Please design the pinion behind the first reduction of a small servo. It carries an acetal wheel, which the motor drives, and turns the next gear.

Zero is the underside of that next gear's wheel: 36 teeth, steel, module 0.3, 20°, shift -0.4, 1.5 mm wide. Centres are 6.9 mm, and the ratio is 3.6 : 1. The backlash is in the wheel.

The acetal wheel is 1.5 mm thick with its underside at 1.9 mm. It must sit square there and must not slip. Its bore will be made to suit your part.

Both turn together on a fixed, hardened 1.5 mm pin, between faces at -0.35 and 3.75 mm, at up to 3,900 rpm in grease. Stall puts 21 mN m through the pinion. They are lowered into mesh from above.

Quantity is 30,000 a year.

The ratio and the module give ten teeth. At 21 mN m the force is 14 N, and the flank pressure 473 x sqrt(14 / (1.5 x 3) x 4.6 / 3.6) = 940 MPa. That calls for hardened steel: 42CrMo4, metal injection moulded with its bore, because teeth this small are costly to cut.

The same ten teeth also drive the acetal wheel. From 2.15 mm above the lower end they are cut down to 3.3 mm across. The stubs make a spline, and the step of 0.27 mm makes a shoulder on which the wheel sits square. No key or second profile is needed. The top tapers, to start the wheel.

A shift of +0.4 strengthens the roots and leaves almost 0.5 mm round the 1.54 mm bore. The lower end of the teeth tapers over 0.21 mm, to slide into mesh. The whole pinion is 3.9 mm long and has 0.1 of play at each end.

CAD program (build123d, mm):

```python
"""First pinion. z = 0 is its lower end, 0.25 mm below the brief's zero."""

import math
from build123d import *

LEAD_IN = 0.3
MESHES = [(0.3, 10, 37, 0.07), (0.3, 10, 36, 0.06), (0.3, 10, 34, 0.06), (0.4, 10, 35, 0.04)]  # the backlash comes off the wheel's teeth
PRESSURE_ANGLE, SHIFT, ROOT_FILLET = 20, 0.4, 0.3  # profile shift, plus on pinions and minus on wheels, and root radius, both in modules


def toward(start, angle, distance):
    return start[0] + distance * math.cos(math.radians(angle)), start[1] + distance * math.sin(math.radians(angle))


OUTPUT_Z, OUTPUT_FACE = 11.8, 3.7
WHEEL_1_W, WHEEL_2_W, WHEEL_3_W, WHEEL_GAP = 1.5, 1.5, 2.4, 0.4
WHEEL_3_Z = OUTPUT_Z + OUTPUT_FACE + WHEEL_GAP
WHEEL_2_Z = WHEEL_3_Z + WHEEL_3_W + WHEEL_GAP
WHEEL_1_Z = WHEEL_2_Z + WHEEL_2_W + WHEEL_GAP
PINION_OVER = 0.25
PINION_3_Z, PINION_2_Z, PINION_1_Z, MOTOR_PINION_Z = (z - PINION_OVER for z in (OUTPUT_Z, WHEEL_3_Z, WHEEL_2_Z, WHEEL_1_Z))
TRAIN_TOP = WHEEL_1_Z + WHEEL_1_W + PINION_OVER
PIN_D = 1.5
GEAR_BORE, BORE_LEAD = PIN_D + 0.04, 0.2
PINION_1_SEAT = 3.3


def turned(*corners, at=(0, 0)):
    """Half a section of (radius, z) corners, for a revolve about the upright axis through at."""
    with BuildSketch() as half:
        Polygon(*corners, align=None)
    return Pos(*at) * (Plane.XZ * half.sketch)


def seat(d, floor, mouth, at, lead=LEAD_IN):
    """Half the section of a round seat with a lead-in at its mouth."""
    way = math.copysign(1, floor - mouth)
    return turned((0, mouth), (d / 2 + lead * 0.6, mouth), (d / 2, mouth + way * lead), (d / 2, floor), (0, floor), at=at)


def pinion(mesh):
    """Module, teeth, shift and thinning."""
    return MESHES[mesh][0], MESHES[mesh][1], SHIFT, 0


def tip_r(module, teeth, shift, thinning):
    return module * (teeth / 2 + 1 + shift)


def toothed(module, teeth, shift, thinning):
    """The outline of an involute gear with a tooth on +x and rounded roots."""
    pitch, pressure = module * teeth / 2, math.radians(PRESSURE_ANGLE)
    base, root, tip = pitch * math.cos(pressure), pitch + module * (shift - 1.25), tip_r(module, teeth, shift, thinning)
    involute = lambda a: math.tan(a) - a
    thick = module * (math.pi / 2 + 2 * shift * math.tan(pressure)) - thinning
    half = lambda r: math.degrees(thick / (2 * pitch) + involute(pressure) - involute(math.acos(min(base / r, 1))))
    start, step, edges = max(base, root), 360 / teeth, []
    for k in range(teeth):
        on = lambda r, side, more=0: toward((0, 0), k * step + side * half(r) + more, r)
        for side in (-1, 1):
            edges.append(Edge.make_three_point_arc(on(start, side), on((start + tip) / 2, side), on(tip, side)))
            if root < base:
                edges.append(Edge.make_line(on(root, side), on(base, side)))
        edges.append(Edge.make_three_point_arc(on(tip, -1), on(tip, 0), on(tip, 1)))
        edges.append(Edge.make_three_point_arc(on(root, 1), on(root, 0, step / 2), on(root, -1, step)))
    with BuildSketch() as outline:
        add(Face(Wire(edges)))
        fillet([corner for corner in outline.vertices() if math.hypot(corner.X, corner.Y) < root + 0.001], ROOT_FILLET * module)
    return outline.sketch


def pinion_teeth(mesh, length):
    """A pinion's teeth from z = 0 up; their lower ends taper, to slide into mesh."""
    r = tip_r(*pinion(mesh))
    with BuildPart() as teeth:
        extrude(toothed(*pinion(mesh)), length, dir=(0, 0, 1))
        revolve(turned((r - 0.5, 0), (r + 0.1, 0), (r + 0.1, PINION_OVER)), Axis.Z, mode=Mode.SUBTRACT)
    return teeth.part


def gear_bore(length):
    return seat(GEAR_BORE, length, 0, (0, 0), BORE_LEAD)


shoulder, top, r = WHEEL_1_Z - PINION_1_Z, TRAIN_TOP - PINION_1_Z, PINION_1_SEAT / 2
with BuildPart() as gear:
    add(pinion_teeth(1, top))
    revolve(turned((r, shoulder), (r + 1, shoulder), (r + 1, top), (r - 0.25, top), (r, top - PINION_OVER)), Axis.Z, mode=Mode.SUBTRACT)
    revolve(gear_bore(top), Axis.Z, mode=Mode.SUBTRACT)

result = gear.part
```
